Design the landing leg that also carries a drone's range finder and hides its lead. Measured down the leg from the arm's axis, a socket for an 18 mm round leg runs from 44 to 92 mm with an M4 cross bolt at 62, the finder's housing grips the leg from 284 to 394, and the rubber foot takes the leg's end at 468; the leg leans outward 28 degrees from upright. The housing's 2.9 mm tapping screw enters from the outer side at 300 mm and the four-wire lead leaves on the inner side at 354, and a hard landing, outdoors and in rain, puts 380 N straight up on the foot, which may slide; 20 are needed a year.

A hollow leg gives the lead its channel, so this is a tube, sawn to 423.9 mm and drilled in a jig. The socket sets the 18 mm diameter; wall and alloy are mine to choose.

On a sliding foot the leg bends most at the socket's mouth: 380 N x sin 28° x 376 mm = 67 N m. With a 0.8 mm wall that is 376 MPa, which calls for 7075-T6 at about 480. A 0.6 mm wall would reach 486 and leave no margin.

The 4.5 mm bolt hole runs across the plane of bending, so it lies where the stress is lowest. The 8 mm lead hole and the 2.3 mm screw pilot each go through one wall only. They sit low on the leg, where the moment has fallen by half or more. Anodising protects the tube outdoors.

CAD program (OpenSCAD, mm):

```openscad
// Sensor leg. z = 0 is its upper end, 44 mm down the leg from the arm's axis; z points down the leg, and +x to its inner side.

$fn = 96;

ARM_Z = 406;  // the arms' axes meet at this height and rise outward
DIHEDRAL = 4;
M4_CLEAR = 4.5;
PILOT_29 = 2.3;
TUBE_WALL = 0.8;
LEG_R = 246;
LEG_SPLAY = 28;
LEG_D = 18;
LEG_FROM = 44;
LEG_PIN = 62;
FOOT_D = 28;
FOOT_EDGE = 10;
FOOT_SOLE = 8;
RANGE_WIRE = 354;
RANGE_WIRE_D = 8;
RANGE_SCREW = 300;
eps = 0.01;

function arm_z(r) = ARM_Z + r * tan(DIHEDRAL);

FOOT_END = FOOT_EDGE + (arm_z(LEG_R) - FOOT_EDGE - (FOOT_D / 2 - FOOT_EDGE) * sin(LEG_SPLAY)) / cos(LEG_SPLAY);
LEG_L = round(10 * (FOOT_END - FOOT_SOLE - LEG_FROM)) / 10;

module ring(outer, bore, height) {
    difference() {
        cylinder(d = outer, h = height);
        translate([0, 0, -eps])
            cylinder(d = bore, h = height + 2 * eps);
    }
}

module make_leg() {
    difference() {
        ring(LEG_D, LEG_D - 2 * TUBE_WALL, LEG_L);
        translate([0, 0, LEG_PIN - LEG_FROM])
            rotate([90, 0, 0])
                cylinder(d = M4_CLEAR, h = 2 * LEG_D, center = true);
    }
}

difference() {
    make_leg();
    for (hole = [[RANGE_WIRE, RANGE_WIRE_D, 90], [RANGE_SCREW, PILOT_29, -90]])
        translate([0, 0, hole[0] - LEG_FROM])
            rotate([0, hole[2], 0])
                cylinder(d = hole[1], h = LEG_D);
}
```
